In the sprung ankle of a walking exoskeleton, two spring-loaded plungers point down out of an aluminium fork and press on rollers in the foot. When the foot hangs free, something must stop the plungers at their rest position. That is this part.

- Datum: the fork's flat roof, midway between the plungers, 21 mm above the ankle's axis.
- Plungers: 28 mm to each side, 12 mm in diameter, with a collar of 18.7 mm that must come to rest level with the roof. They slide up by as much as 7.1 mm as the foot swings.
- Force: up to 650 N from each spring, both at once.
- The roof lies between two cheeks 20.2 mm apart and is 80 mm long. Between the spring pockets, to 18 mm each side of the datum, it is solid for 20 mm of depth.
- At full swing the foot's rollers rise to 15.1 mm above the ankle's axis.
- Street dirt and damp from shoes; 200 a year.

The part is a flat bar across the fork's roof: 80 × 19.6 × 5 mm, with 0.3 mm free at each cheek. Its underside clears the rising rollers by 0.9 mm, so it can't be much thicker.

Two M5 screws go into the solid roof, 13 mm from the middle. Each spring then pulls on an overhang of 15 mm: 650 N × 15 mm is 9.75 N m. Beside a 5.5 mm hole, 14.1 mm of width is left, and the stress there is about 166 MPa. Stainless 304 carries that below its yield of about 205 MPa and doesn't rust where the plungers rub.

The plungers pass through holes of 12.2 mm, which guide their noses with 0.1 mm a side and leave the whole collar edge to rest on. The outline is laser-cut from sheet. These two holes are drilled, because a plunger slides in them.

The model, in build123d:

```python
"""Spring retainer. Keeps both plungers in the fork against their springs."""

from build123d import *

def twins(*points):
    """Each point and its mirror image across the Y axis."""
    return [(side * x, y) for x, y in points for side in (1, -1)]


CLEAR = {3: 3.4, 4: 4.5, 5: 5.5, 6: 6.6, 8: 9}  # ISO 273 medium
FORK_W = 80
FORK_GAP = 20.2
RETAINER_T = 5
RETAINER_SCREWS = twins((13, 0))
SPRING_Y = 28
PLUNGER_HOLE = 12.2


def rods(points, d, z0, z1, mode=Mode.ADD, on=Plane.XY):
    with Locations(*[on.location * Pos(x, y, (z0 + z1) / 2) for x, y in points]):
        Cylinder(d / 2, abs(z1 - z0), mode=mode)


def holes(points, d, z0, z1, on=Plane.XY):
    rods(points, d, z0, z1, Mode.SUBTRACT, on)


def layer(sketch, z0, z1, mode=Mode.ADD, on=Plane.XY):
    extrude(on.location * Pos(0, 0, z0) * sketch, z1 - z0, dir=on.z_dir, mode=mode)


def oblong(x0, x1, y0, y1, r=0):
    return outline([(x0, y0, r), (x1, y0, r), (x1, y1, r), (x0, y1, r)])


def outline(corners):
    """A polygon through (x, y) or (x, y, radius)."""
    with BuildSketch() as s:
        with BuildLine():
            Polyline(*[c[:2] for c in corners], close=True)
        make_face()
        for x, y, r in (c for c in corners if len(c) > 2 and c[2]):
            fillet(s.vertices().sort_by_distance((x, y, 0))[0], r)
    return s.sketch


half = FORK_GAP / 2 - 0.3
with BuildPart() as p:
    layer(oblong(-FORK_W / 2, FORK_W / 2, -half, half, 2), -RETAINER_T, 0)
    holes(twins((SPRING_Y, 0)), PLUNGER_HOLE, -RETAINER_T, 0)
    holes(RETAINER_SCREWS, CLEAR[5], -RETAINER_T, 0)

result = p.part
```
